- Connects the end of a robot's upper arm tube to the elbow housing, so that the joint can be opened again.
- Tube: aluminium, Ø127 with a 2.5 mm wall.
- Housing, seen from its end face: a socket of Ø156, 14.5 mm deep, outside Ø172. Over the first 14 mm its metal is only Ø169, and a rubber band, 1.5 mm thick, covers the screws and fills it up to Ø172.
- The socket has 16 radial holes for countersunk M5 screws, 7 mm in from the face, and an open slot for a Ø5 dowel midway between two of them.
- A harness of Ø8 and an air tube of Ø6 pass through.
- The load is about 650 N m of bending at the elbow's peak.
- People and cartons brush past: no edges or screw heads may stand out.
- 400 are needed a year.

A tube with a 2.5 mm wall is a poor place for screws, so I bond it into the collar and put the screws on the housing's side.

The tube goes 38 mm deep into a Ø127.4 bore, with 0.2 mm of adhesive all round. Bending asks 650,000 / (π × 63.5² × 38) = 1.35 MPa of shear, little for a structural epoxy. A ledge of Ø122 stops the tube.

The spigot is Ø155.92, with 0.08 mm play in its socket, and 8 mm thick for the M5 threads. The most loaded screw takes 2 × 650 / (16 × 0.078) = 1.0 kN.

Outside, the collar starts flush with the housing at Ø172. Behind this rim, 4 mm wide and rounded, it steps down to Ø162 and then narrows to Ø136 at the tube. So the wall thins toward the flexible tube, and nothing stands out beyond the housing. All of it is round, so it is turned from 6061-T6.

The model, in FreeCAD:

```python
"""Elbow collar."""

import math
import FreeCAD as App
import Part
from FreeCAD import Vector

spigot_radius = 78
spigot_wall = 8
play = 0.08  # of a spigot in its bore, taken off the shaft
band_width = 14
split_screw = (5, 16)
split_screws = 16
split_row = 7  # from the split to its screws
dowel = (5, 16)
DOWEL_FIT = 0.02  # a dowel's hole is reamed this much under where it is pressed in
UPPER_TUBE = (127, 2.5)
COLLAR = ((86, 0, 0.5), (86, 4, -1.5), (81, 4), (81, 8, -16), (68, 43, 1))
BOND_LENGTH, BOND_GAP = 38, 0.2
TUBE_STOP = COLLAR[-1][1] - BOND_LENGTH


def half_section(*corners):
    """Half section of a turned piece from corners (radius, z); a third number is a chamfer or, if negative, a radius."""
    points = [Vector(corner[0], 0, corner[1]) for corner in corners]
    edges, ends = [], []
    for k, corner in enumerate(corners):
        point = points[k]
        size = corner[2] if len(corner) == 3 else 0
        if size == 0:
            ends.append((point, point))
            continue
        back = (points[k - 1] - point).normalize()
        ahead = (points[(k + 1) % len(points)] - point).normalize()
        half_angle = back.getAngle(ahead) / 2
        reach = size if size > 0 else -size / math.tan(half_angle)
        start, end = point + back * reach, point + ahead * reach
        if size > 0:
            edges.append(Part.LineSegment(start, end).toShape())
        else:
            inward = (back + ahead).normalize()
            middle = point + inward * (-size / math.sin(half_angle) + size)
            edges.append(Part.Arc(start, middle, end).toShape())
        ends.append((start, end))
    for k in range(len(ends)):
        edges.append(Part.LineSegment(ends[k - 1][1], ends[k][0]).toShape())
    return Part.Face(Part.Wire(Part.sortEdges(edges)[0]))


def radial_hole(diameter, degrees):
    """Cutter for a hole through the spigot, on the split's ring of screws."""
    angle = math.radians(degrees)
    outward = Vector(math.cos(angle), math.sin(angle), 0)
    base = outward * (spigot_radius + 1) + Vector(0, 0, -split_row)
    return Part.makeCylinder(diameter / 2, spigot_wall + 2, base, outward * -1)


def spigot_holes():
    """Cutters for the tapped holes and the dowel hole through a split's spigot."""
    holes = [radial_hole(split_screw[0], (k + 0.5) * 360 / split_screws) for k in range(split_screws)]
    holes.append(radial_hole(dowel[0] - DOWEL_FIT, 90))
    return holes


def spigot_corners():
    """The spigot's part of a half section, from its bore round to its shoulder."""
    return (
        (spigot_radius - spigot_wall, 0.5 - band_width, 0.5),
        (spigot_radius - play / 2, 0.5 - band_width, 0.8),
        (spigot_radius - play / 2, 0),
    )


def collar_section():
    """From the split at z = 0 toward the tube."""
    diameter, wall = UPPER_TUBE
    stop, inside = TUBE_STOP, spigot_radius - spigot_wall
    bore, ledge = diameter / 2 + BOND_GAP, diameter / 2 - wall
    return half_section(
        *spigot_corners(), *COLLAR,
        (bore, COLLAR[-1][1], 0.8), (bore, stop), (ledge, stop),
        (ledge, stop - 4), (inside, stop - 4))


part = collar_section().revolve(Vector(0, 0, 0), Vector(0, 0, 1), 360)
result = part.cut(spigot_holes())
Part.show(result)
```
